- Purpose: keep fingers, spatter and cables out of a pinion and rack on a robot's wrist, at both ends of the mesh and from below. A sheet under the hub covers the top, 30 above the pinion's axis.
- Datum: pinion axis, and the inner face of the drive's mounting plate.
- Plate: 80 wide, 10 thick, reaching 40 below the axis. M4 threads in both side edges, at 5 below and 18 above the axis, at mid-thickness.
- Pinion: 39 over its teeth, reaching 29 inward from the datum face.
- Rack: 17 square, 13 to 30 inward, 16.5 to 33.5 below the axis. It slides through lengthwise at 200 mm/s. At one end of its travel, the rack's own end comes to 29 from the pinion's axis, on the left as seen from the gearbox.
- Boom: its flat side is 30 inward and slides with the rack.
- Gearbox: 60 in diameter, outside the plate.
- Needed: 20 a year.

Three sides have to be shut and the fourth is covered, so a U folded from one strip does it. I laser-cut it from 2 mm DC01, make two bends and powder coat it.

The U is 80 wide inside, so its cheeks lie on the plate's edges and take the four M4 screws there. Its floor is 50 below the axis and passes under the rack. The cheeks rise to 27 above the axis, past the pinion's 19.5 mm tip radius.

The rack must run out through both cheeks. Each has a notch with 3 mm round the rack above, below and on its outer side. The inner edge of the whole guard also stops 3 mm from the boom. That is enough for sliding parts guided by a rail, and too little for a finger.

The notches are shut only while the rack fills them. With its end at 29 from the axis, the rack draws back 11 mm inside the left cheek and leaves the notch open, 23 high and 20 wide up to the boom, so a finger can reach the teeth. I therefore ask the boom's designer to move the rack's screw holes six teeth, 28 mm, to the left. The same rack then stops 57 from the axis on that side, 15 outside the cheek. At the other end of the travel it still reaches 60 to the right, 18 outside that cheek, so both notches stay filled all the way and the guard needs no other shape. Until the rack sits there, the drive must not run with people in reach.

Outward the guard runs 3 mm past the plate. The gearbox is narrower than the U, so nothing touches there.

CAD program (build123d, mm):

```python
"""R pinion guard. Shuts the mesh at both ends and from below; rack and boom pass it 3 mm off. Origin on the pinion's axis, at the inner face of the drive's plate; y points up and z outward, to the gearbox."""

from collections import namedtuple
from build123d import *

SIDES = (1, -1)
CLEAR = {3: 3.4, 4: 4.5, 5: 5.5, 6: 6.6, 8: 9, 10: 11, 12: 13.5, 16: 17.5, 20: 22}  # ISO 273 clearance holes
RIGHT = Plane.YZ.location
LEFT = Rot(0, 0, 180) * RIGHT
BELOW = (Align.CENTER, Align.CENTER, Align.MAX)


def row(count, pitch, middle=0):
    return [middle + (k - (count - 1) / 2) * pitch for k in range(count)]


def grid(xs, ys):
    return [(x, y) for x in xs for y in ys]


def pair(distance, middle=0):
    return row(2, distance, middle)


Pinion = namedtuple("Pinion", "module teeth face length hub bore key key_rise")  # keys to DIN 6885
R_PINION = Pinion(1.5, 24, 16, 33, 30, 14, 5, 2.3)
GUARD_T = 2
HUB = (244, 110, 25)
BOOM_W = 50
R_RACK_SIZE = 17
R_RACK_Z = 1515
R_DRIVE_Z = R_RACK_Z + R_RACK_SIZE - R_PINION.module + R_PINION.module * R_PINION.teeth / 2
R_PLATE_W = 80
R_PLATE_T = 10
R_GUARD_YS, R_GUARD_GAP, R_GUARD_SCREWS = (-50, 27), 3, grid((-5, 18), [R_PLATE_T / 2])


def block(xs, ys, zs, mode=Mode.ADD):
    with Locations((sum(xs) / 2, sum(ys) / 2, sum(zs) / 2)):
        Box(abs(xs[1] - xs[0]), abs(ys[1] - ys[0]), abs(zs[1] - zs[0]), mode=mode)


def drill(places, diameter, depth):
    with Locations(*places):
        Cylinder(diameter / 2, depth, align=BELOW, mode=Mode.SUBTRACT)


def outline(*points, mode=Mode.ADD):
    clockwise = sum(a[0] * b[1] - a[1] * b[0] for a, b in zip(points, points[1:] + points[:1])) < 0
    Polygon(*(points[::-1] if clockwise else points), align=None, mode=mode)


def folded(points, thickness, radius):
    """The section of a bent sheet: one face runs through the points, and the metal lies to its left."""
    path = [Vector(*p) for p in points]
    ways = [(b - a).normalized() for a, b in zip(path, path[1:])]
    lefts = [Vector(-w.Y, w.X) for w in ways]
    other = [p + (a + b) * (thickness / (1 + a.dot(b))) for p, a, b in zip(path, lefts[:1] + lefts, lefts + lefts[-1:])]
    with BuildSketch() as section:
        outline(*[(p.X, p.Y) for p in path + other[::-1]])
        for k in range(1, len(path) - 1):
            inner, outer = (other[k], path[k]) if ways[k - 1].cross(ways[k]).Z > 0 else (path[k], other[k])
            fillet(section.vertices().sort_by_distance(inner)[0], radius)
            fillet(section.vertices().sort_by_distance(outer)[0], radius + thickness)
    return section.sketch


def r_guard_fixings(out):
    return [Pos(s * (R_PLATE_W / 2 + out), y, z) * way for s, way in zip(SIDES, (RIGHT, LEFT)) for y, z in R_GUARD_SCREWS]


half, (low, top), boom = R_PLATE_W / 2 + GUARD_T, R_GUARD_YS, (BOOM_W - HUB[1]) / 2
with BuildPart() as guard:
    section = folded([(-half, top), (-half, low), (half, low), (half, top)], GUARD_T, GUARD_T)
    extrude(Plane.XY.offset(boom + R_GUARD_GAP) * section, amount=R_PLATE_T - boom)
    block(pair(2 * half), pair(R_RACK_SIZE + 2 * R_GUARD_GAP, R_RACK_Z + R_RACK_SIZE / 2 - R_DRIVE_Z), (boom, boom + R_RACK_SIZE + R_GUARD_GAP), Mode.SUBTRACT)
    drill(r_guard_fixings(GUARD_T), CLEAR[4], GUARD_T)

result = guard.part
```
